A small gearmotor has to be fixed to an aluminium floor, and its own screws cannot reach. We need the piece between them.

Take the shaft's axis as datum. The motor's face is 10 x 12 mm, with a boss 4 mm across and 0.6 high. It has two M1.6 threads, 2.2 deep, at 4.5 mm each way along the 12 mm side. The floor has a 9 mm bearing bore on the same axis, so nothing may stand proud on that side. Two M2 screws come through the floor from behind, at 7.7 mm each way on the same line. The bay is 20 mm wide along that line.

When the fork is wrenched, the motor reacts with 0.18 N m for a moment. The place is dry. One per head, 300 a year.

The two M2 screws, 15.4 mm apart, share 0.18 N m as 0.18/0.0154 = 12 N each. Strength therefore decides little; threads and screw heads do.

Stainless 304 sheet of 1.5 mm is laser cut to a strip 19.4 x 6 mm with round ends, which leaves 0.3 mm at each end of the bay. The holes are then drilled. In steel, 1.5 mm gives an M2 thread almost four turns, so no nuts are needed behind the plate.

The M1.6 holes are countersunk on the floor's side. Their heads lie over the rim of the bearing bore and must be flush there. An M1.6 head is 3 mm across and up to 1 mm high: a cone of 0.7 and a straight edge of 0.3 above it. In a countersink of 3.1 mm, which fits only the 3 mm, it would stand up to 0.25 mm proud and hold the plate off the floor. The countersinks are therefore 3.7 mm across and 0.95 deep, and even the highest head lies 0.05 mm below the face. 0.55 mm of sheet stays under each cone, and 0.35 mm between its rim and the M2 thread beside it. A 3 mm screw then enters the motor by about 1.6 mm and cannot bottom in its 2.2 mm thread. The centre hole is 4.1 mm and locates the motor by its boss.

The model, in CadQuery:

```python
"""Motor plate."""

import cadquery as cq

CLEAR = {1.6: 1.8, 2: 2.2, 2.5: 2.7, 3: 3.2}
SUNK_HEAD = {1.6: 3.6, 2: 4.5, 2.5: 4.7}  # the M1.6 head is 3 across; its cone, carried on past the straight edge to the top, would be 3.6
N20_BOSS = (4, 0.6)
N20_SCREWS = [(0, 4.5), (0, -4.5)]
MOTOR_PLATE, MOTOR_PLATE_SCREWS = (19.4, 6, 1.5), [(0, 7.7), (0, -7.7)]

length, width, thick = MOTOR_PLATE
plate = (
    cq.Workplane("XY")
    .slot2D(length, width, 90)
    .extrude(thick)
    .faces(">Z")
    .workplane(origin=(0, 0, thick))
    .hole(N20_BOSS[0] + 0.1)
    .pushPoints(N20_SCREWS)
    .cskHole(CLEAR[1.6], SUNK_HEAD[1.6] + 0.1, 90)
    .pushPoints(MOTOR_PLATE_SCREWS)
    .hole(2)
)

result = plate
```
